Needed: the lifting propeller for two of the four rotors of a 132 g toy drone, turning anticlockwise seen from above. Beginners will hit walls with it. Heights count up from the top face of the shaft's upper bearing, a flange 5.5 mm across.

1. Shaft: 2.96 mm steel tube, ending at 7.7 mm, with a 1.6 mm cross hole at 3.0 mm.
2. One 1.4 x 8 mm tapping screw through that hole must carry torque and lift. The customer undoes it.
3. The shaft floats 0.2 mm up and down from there. At rest the hub may sit on the bearing; in flight it must hang clear.
4. Lift 0.32 N in hover and 0.45 N at 6,300 rpm, for at most 5 mN m.
5. Above 5 mm, a fixed guard comes in to 72.9 mm from the axis. The body's top lies just below the datum.
6. 200,000 a year, plus 100,000 as loose spares.

Polypropylene bends in a crash where a stiffer plastic would snap, and it moulds well in thin blades. The radius is 65 mm, since a large disc needs less power for the same lift. That leaves almost 8 mm to the guard.

The chord falls from 17.5 mm near the root to 10 mm at the tip, and the thickness from 1.4 to 0.9 mm. Each blade carries 0.22 N at about 45 mm from the axis. At the neck, 5 mm out, that makes 9 N mm on a section 12 mm wide, or about 3 MPa.

The hub is 6.2 mm across at its foot, with a 3 mm bore. A lug across it takes the screw: 1.6 mm clear on the head's side and a 1.1 mm pilot beyond the middle, so the thread bites only in the far side.

A groove 2 mm wide and 0.6 mm deep crosses the hub's foot. The mould's gate lies in it, so its stub cannot rub on the bearing.

The model, in build123d:

```python
"""Propeller CCW. The model's z = 0 lies 7.5 mm above the top face of the upper bearing.

TUBE_Z, PROP_Z and PROP_SCREW_Z count from a level 15.5 mm below that face.
"""

import math
from functools import cache
from build123d import *

DRAFT = 0.7
SLOPE = math.tan(math.radians(DRAFT))
PILOT = 1.1
CLEAR = 1.6
BOSS = 3.4
TUBE_Z = (-8.5, 15)
BUSH_BORE = 3
BUSH_FLANGE_T = 0.5
END_PLAY = 0.2
PROP_R = 65
PROP_Z = 23
PROP_LEAD, PROP_TRAIL, PROP_NECK, PROP_SHOULDER, PROP_TIP_R = (6.3, 4), (-11.8, -6), 5, 12, 3
PROP_T = (1.4, 0.9)
PROP_PITCH, PROP_TWIST_L, PROP_CAMBER = 85, 9, 0.014
PROP_HUB, PROP_SCREW_Z, PROP_LUG = 6.2, 18.5, (-3.3, 5.1)
PROP_GROOVE = (2, 0.6)  # across the hub's foot: width, depth
ON_FLOOR = (Align.CENTER, Align.CENTER, Align.MIN)


def level(z):
    return Plane.XY.offset(z)


def peg(d, start, end, mode=Mode.ADD):
    """A boss or a core pin: d across at height start, widening toward height end."""
    radii = (d / 2, d / 2 + abs(end - start) * SLOPE)
    with Locations((0, 0, min(start, end))):
        Cone(*(radii if end > start else radii[::-1]), abs(end - start), align=ON_FLOOR, mode=mode)


def rod(d, start, end, mode=Mode.ADD):
    with Locations((0, 0, min(start, end))):
        Cylinder(d / 2, abs(end - start), align=ON_FLOOR, mode=mode)


def blade_section(x):
    """Points along the chord at x as (y, height of the camber line, thickness), a little wider than the blade."""
    r, twist = math.hypot(x, PROP_NECK), math.tanh(x / PROP_TWIST_L)
    lead = PROP_LEAD[0] + (PROP_LEAD[1] - PROP_LEAD[0]) * r / PROP_R + 1
    trail = PROP_TRAIL[0] + (PROP_TRAIL[1] - PROP_TRAIL[0]) * (r - PROP_SHOULDER) / (PROP_R - PROP_SHOULDER) - 1.2
    middle, half = twist * (lead + trail) / 2, (lead - trail) / 2
    slope = twist * PROP_PITCH / (2 * math.pi * math.hypot(x, PROP_R / 2))  # a helix that flattens toward the hub
    thick = PROP_T[0] + (PROP_T[1] - PROP_T[0]) * r / PROP_R
    return [(middle + half * f, slope * (middle + half * f) - PROP_CAMBER * (twist * half * f) ** 2, thick * (1 - f ** 2 / 2)) for f in (-1, -0.5, 0, 0.5, 1)]


BLADE_STATIONS = [(PROP_R + 1) * k / 10 for k in range(-10, 11)]
PROP_HUB_Z = TUBE_Z[1] + BUSH_FLANGE_T + END_PLAY - PROP_Z
PROP_CROSS = Pos(0, 0, PROP_SCREW_Z - PROP_Z) * Rot(-90, 0, 0)


@cache
def make_propeller_ccw():
    sections = []
    for x in BLADE_STATIONS:
        top, under = ([Vector(x, y, z + side * t / 2) for y, z, t in blade_section(x)] for side in (1, -1))
        sections.append(Wire([Edge.make_spline(top), Edge.make_line(top[-1], under[-1]), Edge.make_spline(under[::-1]), Edge.make_line(under[0], top[0])]))
    blade = [(PROP_NECK, -PROP_LEAD[0]), (PROP_SHOULDER, PROP_TRAIL[0]), (PROP_R, PROP_TRAIL[1]), (PROP_R, PROP_LEAD[1])]
    with BuildPart() as propeller:
        add(Solid.make_loft(sections))
        with BuildSketch(level(-10)) as plan:
            Polygon(*blade, *[(-x, -y) for x, y in blade], align=None)
            fillet(plan.vertices(), PROP_TIP_R)
        extrude(amount=20, mode=Mode.INTERSECT)
        peg(PROP_HUB, PROP_HUB_Z, 0)
        with BuildSketch(Plane.XZ.offset(-PROP_LUG[1])):  # the lug for the cross screw
            with Locations((0, PROP_SCREW_Z - PROP_Z)):
                Circle(BOSS / 2 - 0.1)
            Polygon((-BOSS / 2 + 0.1, PROP_SCREW_Z - PROP_Z), (BOSS / 2 - 0.1, PROP_SCREW_Z - PROP_Z), (BOSS / 2, 0), (-BOSS / 2, 0), align=None)
        extrude(amount=PROP_LUG[1] - PROP_LUG[0])
        rod(BUSH_BORE, PROP_HUB_Z, 2, Mode.SUBTRACT)
        with Locations((0, 0, PROP_HUB_Z)):
            Cone(BUSH_BORE / 2 + 0.3, BUSH_BORE / 2 - 0.1, 0.4, align=ON_FLOOR, mode=Mode.SUBTRACT)
            Box(PROP_HUB + 1, *PROP_GROOVE, align=ON_FLOOR, mode=Mode.SUBTRACT)  # keeps the gate's stub off the bush
        with Locations(PROP_CROSS):
            rod(CLEAR, PROP_LUG[0] - 1, 0, Mode.SUBTRACT)
            rod(PILOT, 0, PROP_LUG[1] + 1, Mode.SUBTRACT)
    return propeller.part


result = make_propeller_ccw()
```
